Each post of a platform railing has a slim square core between two identical side bars. Design the bar, which stiffens the post against people leaning outward and ties its core to its head.

- Datum: the deck, on which core and bars stand.
- Core: stainless tube 40 x 40 x 2 mm, 952 mm high. The bars lie on its outward and inward faces.
- Head: solid, 40 mm square, on top of the core up to 1,027 mm.
- Inside the core, a spigot supports the post up to 157 mm.
- Load: 890 N outward on the handrail, at most 1,076 mm up.
- At one corner post, four 10 mm rods butt against a bar's outer face, 200, 400, 600 and 800 mm up.
- In sight and in reach of hands, so it must stay bright without paint.
- Two to a post, six posts to a machine: 480 a year.

Just above the spigot, the post bends with 890 N x (1,076 - 157) mm = 818 N m. The core alone has a section modulus of about 3.7 cm³ and would see 223 MPa, which is more than 304 stainless can be relied on to bear.

The two bars sit where they help most, 24 mm either side of the post's middle. At 50 x 8 mm each, the pair has 16.6 cm³ and takes the moment at 49 MPa, even without counting the core's own section. The core must still tie them together: loose, they would bend one by one, with only 1.1 cm³ between them.

The width of 50 mm leaves a 5 mm step beside the core on each edge, where a fillet weld fits. The length of 1,002 mm laps the head by 50 mm, so the bars carry the joint between core and head.

The bar has no holes: the corner rods are welded to its face. It is plain flat stock, sawn to length and polished. 304 welds to the core and needs no paint.

The part in OpenSCAD (millimetres):

```openscad
// Post flat.

$fn = 96;

flat = [50, 8, 1002];

translate([-flat[0] / 2, -flat[1] / 2, 0])
    cube(flat);
```
